- Fixed foot of a six-axis robot arm; carries the turning turret and takes in all cables. 400 a year.
- Datum: centre of the foot's underside, x forward, z up.
- Below: four M10 on a 160 mm square; two 6 mm dowels at (86, 56) and (−86, −56), 6 proud.
- Reducer: 110 mm pilot, seated at z = 124; twelve M5 on a 100 mm circle, driven from below. A cable tube with a 32 mm pilot passes its middle, held by three M4 on 42.
- Turret: its underside turns at z = 198.5. A 146 mm drum below it runs in a 146 × 156 × 5 lip seal.
- Turret's stop dog: 17 wide, radius 84 to 98, underside at z = 188.5; to be stopped just past ±170°.
- A 20 mm cable bundle loops 58 mm from the axis, between z = 32 and 78, and leaves to the rear.
- Closed by a rear plate at x = −94 and a round plate below, each on six M4.
- Grease: two M8 × 1 plugs, 19° to the left of the front, at z = 185.5 for the turret's gear case and at z = 167 for the reducer's outlet.
- An M4 earth screw under the reducer's floor, at (−18, −33). A slot behind the neck meets one in the turret at zero, for a 4 mm key.
- Loads: 281 N m about z; from the shoulder axis, at z = 330, 395 N m tilting and 888 N of thrust. IP67.

The base is a closed room with a strong floor for the reducer, open behind and below for cables and screwdrivers. At 400 a year that suits a sand casting in A356 round one core, with walls of 5 mm that are thicker round the rear opening.

The outside runs from a 194 mm square foot to a round neck of 162 mm. Scallops over the four bolts let a driver down to them. Only the corner lugs touch the table; the rest of the underside is 6 mm higher.

A 10 mm deck carries the reducer. Its 281 N m puts 281 / 0.05 / 12 = 468 N on each M5. The shoulder's 395 N m acts at z = 330. With the arm upright and its mass taken at the elbow, 445 mm higher, starting it also thrusts back with 395 / 0.445 = 888 N, so the foot is tilted by 395 + 888 × 0.33 = 688 N m. Along the diagonal this pulls one foot bolt with 688 / 0.226 = 3.0 kN, well under the 48 / (0.2 × 0.01) = 24 000 N to which 48 N m tightens it.

The rear box is about 124 mm wide and its opening about 100, so the harness gets in, and a 126 mm opening below gives access to the deck screws. The neck is bored 156 mm for the seal. An 11 mm wide lug behind the neck stops the dog at about 171°. Two flats on the foot, 98 mm from the axis, serve as datum faces.

The model, in FreeCAD:

```python
"""Base."""

import math
import FreeCAD as App
import Part
from FreeCAD import Vector

STOCK = 2  # on machined faces
DRAFT = 1.1
WALL = 5
GASKET_GAP = 0.8
LEAD_IN = 0.5
PITCH = {3: 0.5, 4: 0.7, 5: 0.8, 6: 1, 8: 1.25, 10: 1.5}
CLEARANCE = {3: 3.4, 4: 4.5, 5: 5.5, 6: 6.6, 8: 9, 10: 12}
COUNTERBORE = {3: 6.5, 4: 8, 5: 10, 10: 22}
WASHERS = {6: (6.4, 12, 1.6), 8: (8.4, 16, 1.6), 10: (10.5, 20, 2)}  # ISO 7089: bore, outside, thickness
FOOT_SIDE, FOOT_R, FOOT_T, FOOT_RELIEF, FOOT_LUG = 194, 18, 15, 6, 54
FOOT_BOLTS = 160
DATUM, DATUM_W = 98, 54
NECK_R, NECK_Z, BASE_TOP = 81, 182, 197.5
SCALLOP, SCALLOP_R = 62, 14
BOX_Y, BOX_TOP, BOX_R, BOX_X = 62, 187, 46, -94
BASE_COVER_T = 4
DECK_Z, DECK_T = 124, 10
HATCH_D, BOTTOM_PLATE_D, BOTTOM_PLATE_T = 126, 152, 2
STOP_1_R = 91
STOP_1_W = 11
TUBE_1_PILOT = 32
WAYS = {"+Z": (0, 0, 1), "-Z": (0, 0, -1)}


def plane(origin, x_dir, z_dir):
    """A work plane as a placement: its z axis is the normal."""
    x_dir, z_dir = Vector(*x_dir), Vector(*z_dir)
    return App.Placement(Vector(*origin), App.Rotation(x_dir, z_dir.cross(x_dir), z_dir, "ZXY"))


def on(way, x=0, y=0, z=0):
    """A work plane through a point, looking along an axis."""
    return plane((x, y, z), (1, 0, 0), WAYS[way])


def radial(r, angle, z):
    """A work plane that looks away from the z axis."""
    return plane((*polar(r, angle), z), (*polar(1, angle + 90), 0), (*polar(1, angle), 0))


def moved(at, x=0, y=0, z=0):
    """A work plane shifted along its own axes."""
    return at * App.Placement(Vector(x, y, z), App.Rotation())


def turned(angle):
    """The XY plane, turned about the z axis."""
    return App.Placement(Vector(0, 0, 0), App.Rotation(Vector(0, 0, 1), angle))


def polar(r, angle, x=0, y=0):
    return x + r * math.cos(math.radians(angle)), y + r * math.sin(math.radians(angle))


def circle_of(d, count, start=0):
    return tuple(polar(d / 2, start + 360 * k / count) for k in range(count))


def corners(w, h, x=0, y=0):
    return tuple((x + i * w / 2, y + j * h / 2) for i, j in ((-1, -1), (1, -1), (1, 1), (-1, 1)))


XY = turned(0)
YZ = plane((0, 0, 0), (0, 1, 0), (1, 0, 0))


def chain(z, *runs):
    """A closed section at a height: runs of three points are arcs, and straight lines join the runs."""
    runs = [[Vector(p[0], p[1], z) for p in run] for run in runs]
    edges = []
    for run, following in zip(runs, runs[1:] + runs[:1]):
        if len(run) == 3:
            edges.append(Part.Arc(*run).toShape())
        edges.append(Part.makeLine(run[-1], following[0]))
    return Part.Wire(edges)


def shape(points, z=0, inset=0):
    """A wire through points (x, y), or (x, y, radius) where the corner is round."""
    runs = []
    for before, point, after in zip(points[-1:] + points[:-1], points, points[1:] + points[:1]):
        corner = Vector(point[0], point[1], 0)
        back = (Vector(before[0], before[1], 0) - corner).normalize()
        ahead = (Vector(after[0], after[1], 0) - corner).normalize()
        inward = (back + ahead).normalize()
        half = back.getAngle(ahead) / 2
        tip = corner + inward * (inset / math.sin(half))
        if len(point) == 3:
            radius = point[2] - inset
            reach = radius / math.tan(half)
            runs.append([tip + back * reach, tip + inward * (radius / math.sin(half) - radius), tip + ahead * reach])
        else:
            runs.append([tip])
    return chain(z, *runs)


def oblong(x0, x1, y0, y1, r=0):
    return [(*p, r) if r else p for p in ((x0, y0), (x1, y0), (x1, y1), (x0, y1))]


def disc(d, low, high, at=XY):
    return Part.makeCylinder(d / 2, high - low, Vector(0, 0, low)).transformed(at.toMatrix())


def pad(points, low, high, at=XY, taper=0):
    """Extrudes an outline from one height over a work plane to another."""
    if taper:
        inset = abs(high - low) * math.tan(math.radians(taper))
        solid = Part.makeLoft([shape(points, low), shape(points, high, inset)], True, True)
    else:
        solid = Part.Face(shape(points, low)).extrude(Vector(0, 0, high - low))
    return solid.transformed(at.toMatrix())


def turn(profile, at=XY):
    """Revolves a profile of (radius, height) about a work plane's normal."""
    points = [Vector(r, 0, z) for r, z in profile]
    face = Part.Face(Part.makePolygon(points + points[:1]))
    return face.revolve(Vector(0, 0, 0), Vector(0, 0, 1), 360).transformed(at.toMatrix())


def blend(solid, parts, radius, where=lambda middle: True):
    """Rounds the corners in which the last feature meets the rest."""
    old = Part.makeCompound([edge for part in parts for edge in part.Edges if not edge.Degenerated])
    met = []
    for edge in solid.Edges:
        if edge.Degenerated:
            continue
        middle = edge.valueAt(edge.getParameterByLength(edge.Length / 2))
        if where(middle) and old.distToShape(Part.Vertex(middle))[0] > 0.01:
            met.append(edge)
    return solid.makeFillet(radius, met)


def both_sides(runs):
    """Runs on the +x side of a section, followed by their mirror images."""
    return [*runs, *([(-x, y) for x, y in reversed(run)] for run in reversed(runs) if run[0][0] or run[-1][0])]


def all_round(runs):
    """Runs in a section's first quarter, mirrored into all four."""
    below = [[(x, -y) for x, y in reversed(run)] for run in reversed(runs) if run[0][1] or run[-1][1]]
    return both_sides([*below, *runs])


def holes(face, points, d, depth, kind="drill", through=True):
    """Holes into a face; kind: drill, tap, ream or spot-face."""
    top, r = 0.01, d / 2
    if through or kind == "spot-face":
        deep = -depth - (0.15 if through else 0)
        end = [(r, deep), (0, deep)]
    else:
        core = (d - 0.2 if kind == "ream" else d - PITCH[d]) / 2
        deep = -depth - (1 if kind == "ream" else 2.5 * PITCH[d])
        end = [(r, -depth), (core, -depth), (core, deep), (0, deep - core * math.tan(math.radians(20)))]
    return [turn([(0, top), (r, top), *end], moved(face, *p)) for p in points]


def seat(face, steps=(), faced=0):
    """A stepped bore: steps of (diameter, depth), bored to size and with a lead-in; faced: the stock comes off the face to this diameter."""
    high = STOCK + 0.5 if faced else 0.01
    profile, top = ([(0, high), (faced / 2, high), (faced / 2, 0)], 0) if faced else ([(0, high)], -high)
    for d, depth in steps:
        profile += [(d / 2 + LEAD_IN, -top), (d / 2, -top - LEAD_IN), (d / 2, -depth)]
        top = depth
    return [turn([*profile, (0, -top)], face)]


def skim(face, area, r=25, height=STOCK + 0.5):
    """A milled flat: what stands over the face inside x0, x1, y0, y1 comes off; r is the cutter's radius."""
    return [pad(oblong(*area, r), 0, height, face)]


class Screws:
    """A screwed joint: the heads bear on the face, and the thread begins one grip under it."""

    def __init__(self, d, length, face, points, grip):
        self.d, self.length, self.face, self.points, self.grip = d, length, face, points, grip

    def clear(self, face, depth=None):
        return holes(face, self.points, CLEARANCE[self.d], depth or self.grip)

    def tapped(self, face=None, through=0):
        depth = through or round(self.length - self.grip + 2 * PITCH[self.d], 1)
        return holes(face or moved(self.face, z=-self.grip), self.points, self.d, depth, "tap", bool(through))


CENTRE = ((0, 0),)
REDUCER_1_BODY_D = 110
NECK_SEAL = (146, 156, 5)
BASE_JOINT = plane((BOX_X, 0, 0), (0, -1, 0), (-1, 0, 0))
BASE_COVER = moved(BASE_JOINT, z=GASKET_GAP)
BOTTOM_PLATE = on("-Z", z=FOOT_RELIEF - GASKET_GAP - BOTTOM_PLATE_T)
FOOT_SEAT = FOOT_T - 1.5
FOOT_SCREWS = Screws(10, 30, on("+Z", z=FOOT_SEAT + WASHERS[10][2]), corners(FOOT_BOLTS, FOOT_BOLTS), FOOT_SEAT + WASHERS[10][2])  # on washers, at 48 N m
FOOT_DOWELS = ((86, 56), (-86, -56))
BASE_COVER_SCREWS = Screws(4, 10, moved(BASE_COVER, z=BASE_COVER_T), ((0, 180), (55, 108), (-55, 108), (55, 18), (-55, 18), (0, 17)), BASE_COVER_T + GASKET_GAP)
BOTTOM_SCREWS = Screws(4, 10, BOTTOM_PLATE, circle_of(140, 6), BOTTOM_PLATE_T + GASKET_GAP)
EARTH_SCREW = Screws(4, 6, on("-Z", -18, -33, DECK_Z - DECK_T - 0.8), CENTRE, 0.8)
TUBE_SCREWS = Screws(4, 12, on("-Z", z=DECK_Z - DECK_T - 4), circle_of(42, 3), 4)
DECK_SCREWS = Screws(5, 20, on("-Z", z=DECK_Z - DECK_T), circle_of(100, 12), DECK_T)


def key_slot(floor, x0, x1):
    """One of a pair of zero marks: with a 4 mm key in both, the axis stands at its zero."""
    return skim(floor, (x0, x1, -2, 2), 1.5, 3)


GREASE_ANGLE, GREASE_Z = 19, (185.5, 167)
GREASE_HEAD = (12, 2)
GREASE_SEATS = [radial(r, GREASE_ANGLE, z) for r, z in zip((NECK_R - 0.5, NECK_R + 1), GREASE_Z)]
BASE_CUTS = [
    *skim(on("-Z"), (-150, 150, -110, 110)),  # feet
    *(skim(turned(angle) * on("-Z", z=FOOT_T), (DATUM, DATUM + 14, -DATUM_W / 2 - 8, DATUM_W / 2 + 8), 6, FOOT_T - FOOT_RELIEF + 0.5)[0] for angle in (0, -90)),  # datum faces
    *seat(on("-Z", z=FOOT_RELIEF), faced=BOTTOM_PLATE_D + 2),  # face for the bottom plate
    *seat(DECK_SCREWS.face, faced=112),  # underside of the deck
    *EARTH_SCREW.tapped(),
    *FOOT_SCREWS.clear(on("-Z"), depth=FOOT_T),
    *holes(on("-Z"), tuple((x, -y) for x, y in FOOT_DOWELS), 6, 7, "ream", False),  # for the dowels
    *BOTTOM_SCREWS.tapped(through=FOOT_T - FOOT_RELIEF),
    *seat(on("+Z", z=BASE_TOP), (NECK_SEAL[1:],), 2 * NECK_R + 4),  # seat of the neck seal
    *key_slot(on("+Z", z=BASE_TOP - 3.5), -STOP_1_R - 2, -NECK_R - 1),
    *seat(on("+Z", z=DECK_Z + 3), ((REDUCER_1_BODY_D, 3), (TUBE_1_PILOT, DECK_T + 4))),  # seat of reducer 1
    *DECK_SCREWS.clear(on("+Z", z=DECK_Z)),
    *TUBE_SCREWS.tapped(on("+Z", z=DECK_Z), DECK_T),
    *holes(on("+Z", z=FOOT_T), FOOT_SCREWS.points, COUNTERBORE[10], FOOT_T - FOOT_SEAT, "spot-face", False),  # for the foot bolts
    *skim(BASE_JOINT, (-BOX_Y - 3, BOX_Y + 3, -14, BOX_TOP + 14), 10, 4),  # face for the cover
    *BASE_COVER_SCREWS.tapped(),
]
for grease_seat in GREASE_SEATS:  # for the grease plugs
    BASE_CUTS += holes(moved(grease_seat, z=3), CENTRE, GREASE_HEAD[0] + 1, 3, "spot-face", False)
    BASE_CUTS += holes(grease_seat, CENTRE, 8, 7, "tap")


def base_cone(inset=0):
    """Square at the foot, round at the neck, with a scallop over each bolt."""
    half, neck = FOOT_SIDE / 2 - 0.5 - inset, NECK_R - inset
    foot = [[(half, 0)], [polar(21 - inset, a, 71, 71) for a in (4, 45, 86)], [(0, half)]]
    rings = [[[polar(r, 0)], [polar(r, a) for a in (1.5, 45, 88.5)], [(0, r)]] for r in (neck + 0.4, neck)]
    heights = (FOOT_T, NECK_Z, BASE_TOP + STOCK)
    cone = Part.makeLoft([chain(z, *all_round(runs)) for z, runs in zip(heights, (foot, *rings))], True, True)
    near = SCALLOP - 3.5 - inset
    for quarter in range(4):
        scallop = pad(oblong(near, 140, near, 140, SCALLOP_R + 3.5 + inset), NECK_Z, FOOT_T - 1, turned(90 * quarter), DRAFT)
        before, cone = cone, cone.cut(scallop)
        if not inset:
            cone = blend(cone, (before, scallop), 6, lambda middle: middle.z > FOOT_T + 1)
    return cone


def box_outline(inset=0, bottom=FOOT_RELIEF):
    """The rear box of the base, seen from behind."""
    low, high, r = BOX_Y + 2 - inset, BOX_Y - 1.6 - inset, BOX_R - inset
    return [(-low, bottom), (low, bottom), (high, BOX_TOP - inset, r), (-high, BOX_TOP - inset, r)]


def base_skin():
    half = FOOT_SIDE / 2
    lug = [(half - FOOT_LUG, half - 0.3, 3), (half - FOOT_LUG, 70, 3), (70, half - FOOT_LUG, 3), (half - 0.3, half - FOOT_LUG, 3), (half - 0.3, half - 0.3, FOOT_R)]
    cone = base_cone()
    box = pad(box_outline(bottom=FOOT_RELIEF + 1), BOX_X - STOCK, -40, YZ)
    base = blend(cone.fuse(box), (cone, box), 4, lambda middle: middle.z > BOX_TOP - BOX_R)
    features = [pad(oblong(-half, half, -half, half, FOOT_R), FOOT_RELIEF, FOOT_T, taper=DRAFT)]
    for quarter in range(4):
        features.append(pad(lug, FOOT_RELIEF, -STOCK, turned(90 * quarter), taper=2))
    features.append(pad(oblong(-STOP_1_R, 3 - NECK_R, -STOP_1_W / 2, STOP_1_W / 2, 1), BOX_TOP - 1, BASE_TOP - 1.5, taper=2))  # the stop of axis 1, met just past its range
    for angle in (0, -90):
        features.append(pad(oblong(half - 5, DATUM + STOCK, -DATUM_W / 2, DATUM_W / 2, 1.5), FOOT_RELIEF, FOOT_T - 0.5, turned(angle), taper=2))
    r = BOTTOM_PLATE_D / 2
    features.append(Part.makeCone(r, r - STOCK * math.tan(math.radians(10)), STOCK, Vector(0, 0, FOOT_RELIEF), Vector(0, 0, -1)))
    for feature in features:
        base = base.fuse(feature)
    return base.removeSplitter()


def base_room():
    room = base_cone(WALL).fuse(pad(box_outline(13, 26), BOX_X, -40, YZ))
    deck = pad(oblong(-120, 120, -120, 120), DECK_Z - DECK_T - STOCK, DECK_Z + 3)
    room = blend(room.cut(deck), (room, deck), 2.5)
    room = room.fuse(pad(box_outline(13, 26), BOX_X - 8, -64, YZ))
    room = room.fuse(disc(HATCH_D, -4, FOOT_T + 1))
    room = room.fuse(disc(TUBE_1_PILOT - 2 * STOCK, DECK_Z - 20, DECK_Z + 10)).removeSplitter()
    room = room.cut(pad(oblong(-70, 70, FOOT_T - 1, 24), -13, 5, BASE_JOINT))  # for the cover's lower screws
    boss = disc(16, -6.5, 2.5, GREASE_SEATS[1])
    return blend(room.cut(boss), (room, boss), 2.5)


base = base_skin().cut(base_room())
base = base.cut(BASE_CUTS)

result = base.removeSplitter()
Part.show(result)
```
